A survey drone measures its airspeed with a 4 mm tube, 100 mm long, which must be held level under the belly, pointing forward in clean air with its axis 25 mm below the skin. Two nipples, 2 mm thick, reach 9 mm above the tube's axis, 3 and 10 mm ahead of its rear end, and each takes a 3 mm hose that has to run up into the body. The support passes a rounded slot of 30.2 x 10.2 mm in the 3.5 mm thick belly shell, the long way fore and aft; air loads at 18 m/s are slight, and nothing may hang more than 5 mm below the tube's axis, for the sake of ground clearance. Yearly need: 30.

Hoses have to run inside the support, so a hollow shape in one piece is the aim. I print it in nylon and paint it with the belly.

The mast is a rounded bar, 30 mm long and 10 mm wide, so its narrow side meets the air. It is 35.5 mm high, which takes it through the shell and a little way inside, where it has an edge to glue.

A groove 4.15 mm wide, open at the bottom and the front, takes the tube from below. It is closed at the back, which sets the tube fore and aft and leaves about 73 mm of it ahead of the mast. The foot ends only 2.5 mm below the tube's axis.

Above the groove a 2.6 mm slot passes both nipples. It opens into a channel 7 mm wide and 14 mm long for the hoses, with 1.5 mm walls beside it.

The model, in CadQuery:

```python
"""Pitot mast. The tube is glued into the groove in its foot.

The origin lies on the tube's axis in the middle of the mast, 12 mm ahead of the tube's rear end; the nose points to -y and z is up.
Only the heights in PITOT_AT and MAST_TOP count from the ground.
"""

import cadquery as cq

GLUE = 0.15  # play of a bonded tube
PITOT_D = 4
PITOT_AT = (0, -10, 84)
MAST = (10, 30)
MAST_TOP = 117
PITOT_BACK = 12
NIPPLE_Y = (2, 9)
NIPPLE_D = 2

foot, pitch = PITOT_D / 2 + 0.5, NIPPLE_Y[1] - NIPPLE_Y[0]
mast = (
    cq.Workplane("XY", origin=(0, 0, -foot))
    .slot2D(MAST[1], MAST[0], 90)
    .extrude(MAST_TOP - PITOT_AT[2] + foot)
    .faces("<Z")
    .edges()
    .fillet(1.2)
)
for z, width in ((0, NIPPLE_D + 0.6), (PITOT_D, MAST[0] - 3)):  # for the two nipples, for their hoses
    mast = mast.cut(
        cq.Workplane("XY", origin=(0, sum(NIPPLE_Y) / 2, z))
        .slot2D(pitch + width, width, 90)
        .extrude(40)
    )
mast = mast.cut(
    cq.Workplane("XZ", origin=(0, PITOT_BACK + 0.2, -foot))
    .slot2D(2 * foot + PITOT_D + GLUE, PITOT_D + GLUE, 90)
    .extrude(MAST[1])
)

result = mast
```
